We need the see-through orange hood over the nose of a small toy rover, 100,000 a year. Measure x rearward from the main shaft, y from the centre plane and z from the floor.

The nose's top rises from z 49.4 at x −43.5 to 49.9 at x −26. Behind it the deck is at z 51. Its flanks stand at y ±12.7 from x −22 to 0, down to z 37. A cover plate lies outside them, with its inner face at y ±14.05. On each side a headed 3.4 mm pin holds the hood at x −12.6, z 43. The pin's head seats at y ±15, in a round bay, 9.4 mm across, in the plate's upper edge.

A drill spins ahead of x −45. The lever console starts at x −18.5 and is 19.8 wide; the seat starts at x −7.7 and is 20.8 wide. A finger presses anywhere with 10 N. It may reach 60 °C in the sun.

The transparent grade of ABS gives the see-through orange and stays stiff at 60 °C. The hood is injection moulded with 1.1 mm walls and opens downward.

To reach the pins, two skirts run down the flanks to z 37.6. They fill the gap between flank and cover plate: outer face at y 14, about 1.1 mm thick at the pin. A round boss of 8.1 mm carries each skirt out through the plate's bay to y 15, so the pin's head clamps the hood and not the plate. The pin's hole is 3.5 mm, a free fit.

The sides of the cab lean in by 4 degrees and those of the lower tier by 6 to 7, which helps the mould open upward. Skirts, side bosses and pin holes lie across that draw and need two side slides. The grille and the oblong eyes of the pods need a third, from the front.

The rear is cut out 0.3 mm wider than console and seat on each side, so both can be plugged in after the hood.

CAD program (CadQuery, mm):

```python
"""Hood."""

from math import atan2, cos, pi, radians, sin, tan
import cadquery as cq

PLAN, LEFT, END = "XY", "XZ", "YZ"  # sketches in (x, y), (x, z) and (y, z)
SIDES = (1, -1)  # left, right


def polar(radius, angle, centre=(0, 0)):
    return centre[0] + radius * cos(radians(angle)), centre[1] + radius * sin(radians(angle))


CLEAR_WALL = 1.1
LONG_DRAFT = 0.6
BIG_PEG = 3.4
HALF, NOSE_HALF = 14.0, 12.7
DECK = 51.0
STEP = -22.0
CAP = (-12.6, 43.0)
HOOD_FOOT, HOOD_END = 50.0, -19.3
HOOD_TIER = [(-43.2, 5.4, 55.6), (-39.4, 11.3, 56.1), (-31.5, 11.7, 57.8), (-24, 11.8, 58.7), (-16.6, 11.8, 58.8), (-11.8, 11.8, 52.9)]
HOOD_CAB = [(-33.9, 6.7, 65.3), (-28, 6.8, 66.4), (-22.5, 6.8, 66.6), (-20.5, 6.7, 66.1)]
HOOD_NOSE = [(-42.9, 4.6, 56), (-41.8, 6.4, 58), (-39.9, 6.7, 63.4), (-38.6, 6.7, 64.1), (-33.9, 6.7, 64.1)]
HOOD_NOTCH = [(-39.2, 69), (-38.35, 60, 2.1), (-34.1, 60, 2.1), (-33.3, 69)]
HOOD_SKIRT = [(-25.6, 53), (-25.6, 50.3), (-24.4, 50.2), (-22, 46.2), (-21.7, 42), (-17, 37.6, 3), (-8, 37.6, 3), (-0.3, 45), (-0.3, 50.4), (-2.4, 53)]
PODS = [(56, -31.6, 9.9, HOOD_END + 0.2), (62, -29.3, 9.5, HOOD_END - 0.2), (63.1, -28.6, 8.4, HOOD_END - 0.7)]  # z, front, half width, rear
POD_EYE = (7.3, 9.1, 59.0, 61.6)
CAP_D, CAP_SEAT = 8.4, 15.0
SEAT_HALF = 10.4
SEAT_FRONT = -7.7
CONSOLE_HALF = 9.9


def outline(points, inset=0.0):
    """A wire through corners (u, v) or (u, v, radius), its sides moved in by inset."""
    if sum(a[0] * b[1] - b[0] * a[1] for a, b in zip(points, points[1:] + points[:1])) < 0:
        points = points[::-1]
    corners = []
    for before, here, after in zip(points[-1:] + points[:-1], points, points[1:] + points[:1]):
        corner = cq.Vector(*here[:2])
        come = (corner - cq.Vector(*before[:2])).normalized()
        go = (cq.Vector(*after[:2]) - corner).normalized()
        corner = corner + cq.Vector(-come.y - go.y, come.x + go.x) * (inset / (1 + come.dot(go)))
        turn = atan2(come.cross(go).z, come.dot(go))
        reach = max(here[2] - inset * turn / abs(turn), 0.1) * abs(tan(turn / 2)) if len(here) > 2 else 0
        corners.append((corner - come * reach, come, corner + go * reach, reach))
    edges = []
    for (start, way, end, reach), following in zip(corners, corners[1:] + corners[:1]):
        if reach:
            edges.append(cq.Edge.makeTangentArc(start, way, end))
        edges.append(cq.Edge.makeLine(end, following[0]))
    return cq.Wire.assembleEdges(edges)


def box(u0, u1, v0, v1):
    return [(u0, v0), (u1, v0), (u1, v1), (u0, v1)]


def centred(length, width, at=(0, 0)):
    return box(at[0] - length / 2, at[0] + length / 2, at[1] - width / 2, at[1] + width / 2)


def hexagon(across_flats, at=(0, 0)):
    return [polar(across_flats / 2 / cos(pi / 6), 60 * k, at) for k in range(6)]


def mirrored(points):
    """Half an outline and its image about v = 0."""
    return points + [(u, -v) for u, v in points[::-1]]


def upright(rows):
    """An outline seen from the end, from rows of height and half width."""
    return [(v, u) for u, v in mirrored(rows)]


def placed(wire, on, height):
    """The wire on a plane, at a height along its normal."""
    return wire.moved(cq.Location(cq.Workplane(on).workplane(offset=height).plane))


def loft(wires, ruled=True):
    return cq.Workplane(obj=cq.Solid.makeLoft(wires, ruled))


def drafted(sketch, start, end, draft, on):
    """sketch(inset), drawn out from start to end. It narrows by the draft."""
    first = placed(sketch(0), on, start)
    if not draft:
        way = cq.Workplane(on).plane.zDir * (end - start)
        return cq.Workplane(obj=cq.Solid.extrudeLinear(first, [], way))
    lean = abs(end - start) * tan(radians(draft))
    return loft([first, placed(sketch(lean), on, end)])


def slab(points, start, end, draft=0.0, on=PLAN):
    return drafted(lambda inset: outline(points, inset), start, end, draft, on)


def post(at, d, start, end, draft=0.0, on=PLAN):
    return drafted(
        lambda inset: cq.Wire.makeCircle(d / 2 - inset, cq.Vector(*at), cq.Vector(0, 0, 1)), start, end, draft, on
    )


def tier_section(x, half, top):
    """Across the hood's lower tier: a flared foot, a leaning side and a chamfered shoulder."""
    shoulder = min(1.0, (top - 52.2) / 2)
    upper = half - 0.09 * (top - 52)
    flank = [(HOOD_FOOT, half + 0.7), (HOOD_FOOT + 0.7, half + 0.65), (52, half), (top - shoulder, upper), (top, upper - shoulder)]
    return placed(outline(upright(flank)), END, x)


def vault(x, half, top, foot=53.0, crown=0.9):
    """Across the hood's cab: leaning sides under an arched roof."""
    eaves = half - 0.07 * (top - 57)
    foot_half = half + 0.07 * (57 - foot)
    return (
        cq.Workplane(END, origin=(x, 0, 0))
        .moveTo(eaves, top)
        .lineTo(foot_half, foot)
        .lineTo(-foot_half, foot)
        .lineTo(-eaves, top)
        .threePointArc((0, top + crown), (eaves, top))
        .wire()
        .val()
    )


def hood_room():
    """The hollow under the hood, open downward"""
    def section(x, half, top):
        side, roof = half - CLEAR_WALL, top - CLEAR_WALL
        return placed(outline(upright([(45, half - 0.7), (roof - 0.6, side - 0.45), (roof, side - 1.1)])), END, x)

    (nose_x, nose_half, nose_top), (corner_x, *corner), front, rear = HOOD_TIER[:4]
    end = HOOD_END - CLEAR_WALL
    return (
        loft([section(nose_x + CLEAR_WALL, nose_half - 0.4, nose_top), section(corner_x + 0.8, *corner), section(*front), section(*rear),
              section(end, *rear[1:])])
        .union(loft([vault(x, half - CLEAR_WALL, top - CLEAR_WALL)
                     for x, half, top in [(-32.5, *HOOD_CAB[0][1:]), HOOD_CAB[1], (-21.8, *HOOD_CAB[2][1:])]]))
        .union(slab(box(-39.2, -31, -5.2, 5.2), 53, 58.6, 6))
        .union(slab(box(-29.6, -21.4, -8.6, 8.6), 55, 61.7, 3))
        .intersect(slab([(end, 44), (end - 0.3, 58), (-22.1, 70), (-32.2, 70), (-32.7, 58.8), (-41.6, 58.8), (-42, 44)], -HALF, HALF, on=LEFT))
    )


skirt = slab(HOOD_SKIRT, -HALF, HALF, on=LEFT).intersect(
    slab(upright([(35, HALF), (50.9, HALF), (52.6, 12.9)]), -30, 2, on=END)
)
cab = (
    loft([vault(*row) for row in HOOD_NOSE])
    .union(loft([vault(*row) for row in HOOD_CAB], ruled=False))
    .union(loft([vault(*HOOD_CAB[-1]), vault(HOOD_END, 6.7, 59)]))
    .cut(slab(HOOD_NOTCH, -8, 8, on=LEFT))
)
hood = loft([tier_section(*row) for row in HOOD_TIER]).union(cab).union(skirt)

# Pods on the shoulders, each with an oblong eye.
hood = hood.union(
    loft([placed(outline(mirrored([(front - 2, 6), (front, half), (rear, half)])), PLAN, z) for z, front, half, rear in PODS])
)
for side in SIDES:
    hood = (
        hood.cut(slab(box(side * POD_EYE[0], side * POD_EYE[1], *POD_EYE[2:]), -34, -29.9, 2, on=END))
        .union(slab(hexagon(5.6, (-21.4, 55)), side * 10.8, side * 12.9, 16, on=LEFT))
        .union(slab([(-25, 50.4), (-16.6, 50.4), (-18.2, 53.1), (-22.6, 53.1)], side * 11, side * (HALF - 0.1), 4, on=LEFT))
        .cut(post((-21.4, 55.2), 3.0, side * 12.9, side * 12.5, 25, on=LEFT))  # the boss is dished, between two bars
    )
    for x in (-25.3, -17.9):
        hood = hood.union(slab(centred(1.0, 2.4, at=(x, 55.2)), side * 11, side * 12.1, 8, on=LEFT))
    hood = (
        hood.union(slab([(-37.4, 51.4, 0.6), (-35.8, 51.4, 0.6), (-36.5, 55, 0.6), (-38.1, 55, 0.6)], side * 10.8, side * 12.1, 4, on=LEFT))
        .cut(slab([(-37.0, 51.9), (-36.4, 51.9), (-36.9, 54.5), (-37.5, 54.5)], side * 12.1, side * 11.9, 20, on=LEFT))
        .union(slab(box(side * 3.0, side * 4.6, HOOD_FOOT, 54.9), -42.5, -43.9, 4, on=END))  # ribs on the nose
        .union(post(CAP, CAP_D - 0.3, side * HALF, side * CAP_SEAT, on=LEFT))
    )

# The grille in the nose.
hood = (
    hood.cut(slab(upright([(57.2, 2.9), (59.2, 5.1), (62.2, 4.9)]), -44, -39.9, 2, on=END))
    .union(slab(upright([(57.0, 1.7), (59.3, 3.3), (60.8, 3.2)]), -39.8, -40.6, 8, on=END))
    .union(slab(centred(3.4, 1.2, at=(0, 58.7)), -40.4, -41.2, 5, on=END))
)

hood = (
    hood.cut(hood_room())
    .cut(slab(box(HOOD_END + 0.2, 2, -CONSOLE_HALF - 0.3, CONSOLE_HALF + 0.3), 45, 64, -LONG_DRAFT))
    .cut(slab(box(SEAT_FRONT - 0.4, 2, -SEAT_HALF - 0.3, SEAT_HALF + 0.3), 50, 54))
    .cut(slab(box(STEP - 0.5, 4, -NOSE_HALF - 0.25, NOSE_HALF + 0.25), 35, DECK, LONG_DRAFT))
    .cut(slab(box(-30, STEP, -NOSE_HALF - 0.1, NOSE_HALF + 0.1), 45, HOOD_FOOT))
    .cut(post(CAP, BIG_PEG + 0.1, -CAP_SEAT, CAP_SEAT, on=LEFT))
)

result = hood
```
